A hinged flap on a fork carriage tells a truck that a pallet has arrived. Two of these lugs hold its hinge pin. Datum: the pin's axis, with x toward the pallet and z up.

- The carriage's steel face is at x -8.
- The pin is a 6 mm slotted spring pin, held tight by the lugs.
- The flap is a 2 mm sheet channel, 62 mm wide inside, that straddles both lugs. Its inner face is 7 mm from the pin's axis, and it reaches z 22.
- Released, its lower end must lean 5° toward the pallet and stop there. A spring pushes it with about 10 N, 28 mm below the pin.
- Pressed upright, the flap stops on the carriage face, so pallet impacts bypass the lugs.
- The flap must swing freely between these positions.
- 600 a year.

The lug can hold the pin and also be the flap's stop, which saves a separate piece. When the flap's lower end leans out by 5°, its top leans back by the same angle. I slope the lug's front edge by 5° above the pin, from z 11 to 26, so the flap's top lies flat against it.

Around the pin the front stands at x 6, 1 mm inside the flap's face, which lets the flap swing: below the pin it only moves away from the lug. The lower corner is rounded by 7 mm merely to take off its sharp point. The back edge is straight at x -8 for welding.

Forces are only some tens of newtons, so 8 mm S235 is chosen for grip on the spring pin and for an easy weld. The profile is laser-cut. The 6 mm holes are drilled before welding: the carriage face lies 8 mm behind their axis and runs on 236 mm past each lug, which leaves no room for a drill's chuck. A straight 6 mm rod through both lugs lines them up while they are welded, so that the pin enters straight.

The lugs are welded on their inner sides only. The flap's sides pass 2 mm outside them and come within 1.1 mm of the carriage face, where a 4 mm fillet would jam the flap. The weld runs only from z 8 to 26, above the rod: at the pin's height a 4 mm fillet would end 1 mm from the hole and could fuse the rod to the lug. These 18 mm are ample for some tens of newtons.

The model, in CadQuery:

```python
"""Flap lug, lying flat: the pin's axis is the z axis, x points toward the pallet, and y is the brief's z, up."""

from math import radians, tan
import cadquery as cq

FACE_X = 575
FLAP_X = FACE_X + 8
FLAP_R = 7
FLAP_LUG_T = 8
FLAP_SWING = 5
FLAP_SLOPE = tan(radians(FLAP_SWING))

back = FACE_X - FLAP_X
tip = FLAP_R - 26 * FLAP_SLOPE
lug = (
    cq.Workplane("XY")
    .polyline([(back, -FLAP_R), (FLAP_R - 1, -FLAP_R), (FLAP_R - 1, 1 / FLAP_SLOPE), (tip, 26), (back, 26)])
    .close()
    .extrude(FLAP_LUG_T)
    .edges(cq.selectors.NearestToPointSelector((FLAP_R - 1, -FLAP_R, FLAP_LUG_T / 2)))
    .fillet(FLAP_R)
    .edges(cq.selectors.NearestToPointSelector((tip, 26, FLAP_LUG_T / 2)))
    .fillet(2)
    .faces(">Z")
    .workplane(origin=(0, 0, 0))
    .hole(6)
)

result = lug
```
